- Job: carries a switch's outside handle through the steel end wall and turns the drive arm inside, through 78°.
- Datum: the hub's axis and the wall's outer face, with the handle level.
- Wall: 1.5 mm painted steel with a 28.4 mm hole, the only bearing.
- Handle: its face sits 7.4 mm outside the datum. Drive arm: its face sits 1.7 mm inside. Two 5 mm rivets, 8 mm above and below the axis, clamp all three.
- Safety link: 3 mm thick with a 12 mm round eye. On the hub's side its edge runs from 6 to 9 mm off its centre line over the first 24 mm. A fixed pin 88 mm straight below the hub's axis guides it. It swings between hub and handle on a riveted pin, 13.5 mm toward the duct and 14 mm below the axis.
- Wave spring washer, 33 x 41 mm, pressed to 1 mm against the wall to brake the handle.
- Loads: 15.7 N·m; on the bearing, up to 150 N from the handle plus 370 N from the arm.
- Greased, indoors. 3,000 a year.

Everything here is round about one axis except three holes, so I turn it from free-cutting bar, drill it and zinc plate it.

The 28 mm journal is 1.9 mm long. With the arm riveted on, the 1.5 mm wall is trapped between the arm and a 32 mm shoulder with 0.4 mm of play in all, less the paint. Bearing pressure is 520 / (28 × 1.5) = 12 MPa.

The 50 mm flange stands 1 mm off the wall, which sets the wave washer's working height. It also carries the link's pin, whose centre is 19.4 mm from the axis. That hole is countersunk on the wall side, because the washer lies across it and the rivet must finish flush.

Outside the flange a 25 mm boss rises 3.4 mm, so the 3 mm link stays free once the handle is riveted down. The boss's edge passes 0.9 mm from the link's eye. The tightest gap is 0.5 mm, to the link's widening flank, when the handle stands 39° from level with its duct end up.

Each handle rivet carries 15.7 / 0.016 = 980 N, or 50 MPa in shear.

The part in CadQuery (millimetres):

```python
"""Hub."""

import cadquery as cq

SHEET = 1.5
PLATE = 3  # thickness of the safety link, and of the hub's flange
PLAY = 0.2
PIN_TAIL = 4
SPACER, SINK = 4, 0.25  # a flush tail is sunk by this part of its diameter
SHOULDER = PLATE + 2 * PLAY
RIVET_HOLE = 5.1
JOURNAL_D, THRUST_D, HUB_D, BOSS_D, HUB_RIVETS = 28, 32, 50, 25, [(0, -8), (0, 8)]
HUB_IN, HUB_OUT = SHEET + PLAY, -SPACER - SHOULDER
LINK_PIN = (13.5, -14)


def sunk_holes(body, points, z, tail):
    """Holes in which a rivet's tail is set flush."""
    return (
        body.copyWorkplane(cq.Workplane("XY", origin=(0, 0, z)))
        .pushPoints(points)
        .cskHole(tail + 0.1, 2 * tail * (0.5 + SINK), 90)
    )


hub = (
    cq.Workplane("XY", origin=(0, 0, HUB_OUT))
    .circle(BOSS_D / 2)
    .extrude(SHOULDER)
    .faces(">Z")
    .workplane()
    .circle(HUB_D / 2)
    .extrude(PLATE)
    .faces(">Z")
    .workplane()
    .circle(THRUST_D / 2)
    .extrude(SPACER - PLATE - PLAY)
    .faces(">Z")
    .workplane()
    .circle(JOURNAL_D / 2)
    .extrude(HUB_IN + PLAY)
    .faces(">Z")
    .workplane()
    .pushPoints(HUB_RIVETS)
    .hole(RIVET_HOLE)
)

result = sunk_holes(hub, [LINK_PIN], PLATE - SPACER, PIN_TAIL)
```
